Between a robot's tool flange and its air gripper goes a post, 3,000 a year. Datum is the tool flange's face.

The flange follows ISO 9409-1-31.5-4-M5: four M5 threads on 31.5 mm, a 20 mm recess 6 mm deep, and a 5 mm pin hole on the same circle. M5 cap heads are 8.5 mm across, and they are tightened with a straight key from the gripper's side before the gripper goes on.

The gripper comes with a round sole whose face meets your part 39 mm from the datum. Its stem is 12 mm thick and 23 mm long, with two M4 cross threads 8 and 18 mm from that face, and a 3 mm pin 8.5 mm off centre stops it turning. The pin stands 4 mm out of the face, in line with the M4 threads and on the same side as the flange's pin hole. Users swap grippers by these two M4 screws, so they must be easy to reach, and nothing may snag the air hoses.

The wrist allows at most 4.8 N m of bending. Keep it light.

The screw heads set the diameter. On a 31.5 mm circle their inner edges are 23 mm apart, so a 22 mm post leaves 0.5 mm a side and a straight key gets past. Everything else is round, so I turn it from 6061 bar.

At the robot's end a flange, 41 mm across and 4 mm thick, takes the four M5 screws. A 3 mm spigot centres it in the 20 mm recess, and a pressed 5 mm pin clocks it.

The other end is bored 12 mm for the stem, 24 mm deep, so that the sole's face seats before the stem bottoms. A 3 mm hole beside the bore takes the sole's pin. Both M4 screws enter from one side, with their heads in 3.5 mm deep recesses, which leaves 1.5 mm of wall under them. Ordinary M4 cap heads are 4 mm high and would still stand 0.5 mm proud, where a hose can snag, so I use low-head M4 screws to DIN 7984: their 2.8 mm heads lie wholly inside the round.

Strength is no issue: 4.8 N m on a 22 mm tube with a 12 mm bore is 5 MPa, and under 10 MPa at the screw recesses.

The model, in CadQuery:

```python
"""Gripper post. It is screwed to the flange before the sole closes the way to its screws."""

import math
import cadquery as cq

LEAD_IN, FIT, DRILL_POINT = 0.5, 0.03, 140
PRESS = 0.03  # the flange pin in its hole
CLEAR = {3: 3.4, 4: 4.5, 5: 5.5}

FLANGE_RECESS = 20
FLANGE_CIRCLE = 31.5
FLANGE_PIN = 5
POST_LENGTH, POST_D, POST_FLANGE, POST_SOLE, POST_RIM = 44, 22, 4, 5, 41
STEM_D, STEM_LENGTH, STEM_SCREWS, STEM_SINK, STEM_PIN_AT = 12, 23, [(0, 8), (0, 18)], 3.5, [(8.5, 0)]  # sunk for low heads to DIN 7984
GRIPPER_PIN = (3, 8)


def turned(points):
    """A profile (radius, height) revolved about the Z axis."""
    return cq.Workplane("XZ").polyline(points).close().revolve(360, (0, 0, 0), (0, 1, 0))


def reamed(d, depth):
    """A blind reamed hole down from the origin, with the deeper end of its pilot drill."""
    pilot_d, pilot_depth = d - 0.2, depth + 1
    tip = pilot_depth + pilot_d / 2 / math.tan(math.radians(DRILL_POINT / 2))
    return turned([(0, -tip), (pilot_d / 2, -pilot_depth), (pilot_d / 2, -depth), (d / 2, -depth), (d / 2, 0), (0, 0)])


FLANGE_PIN_AT = [(FLANGE_CIRCLE / 2, 0)]
POST_END = POST_LENGTH - POST_SOLE
POST_BACK = cq.Plane(origin=(-POST_D / 2, 0, POST_END), xDir=(0, 1, 0), normal=(-1, 0, 0))
POST_OUTSIDE = [(POST_D / 2, POST_END), (POST_D / 2, POST_FLANGE), (POST_RIM / 2, POST_FLANGE), (POST_RIM / 2, 0)]
SPIGOT_R = (FLANGE_RECESS - FIT) / 2
POST_SPIGOT = [(SPIGOT_R, 0), (SPIGOT_R, -3 + LEAD_IN), (SPIGOT_R - LEAD_IN, -3)]

post = turned([(0, POST_END), *POST_OUTSIDE, *POST_SPIGOT, (0, -3)])

# flange screws and flange pin
flange_top = cq.Workplane("XY", origin=(0, 0, POST_FLANGE))
post = post.copyWorkplane(flange_top).polarArray(FLANGE_CIRCLE / 2, 45, 360, 4).hole(CLEAR[5], POST_FLANGE)
post = post.copyWorkplane(flange_top).pushPoints(FLANGE_PIN_AT).hole(FLANGE_PIN - PRESS, POST_FLANGE)

# seat of the stem
post = post.cut(reamed(STEM_D, STEM_LENGTH + 1).translate((0, 0, POST_END)))

# sole pin
for x, y in STEM_PIN_AT:
    post = post.cut(reamed(GRIPPER_PIN[0], 5).translate((x, y, POST_END)))

# stem screws and their heads
post = (
    post.copyWorkplane(cq.Workplane(POST_BACK))
    .pushPoints(STEM_SCREWS)
    .cboreHole(CLEAR[4], 8, STEM_SINK, 7)
)

result = post
```
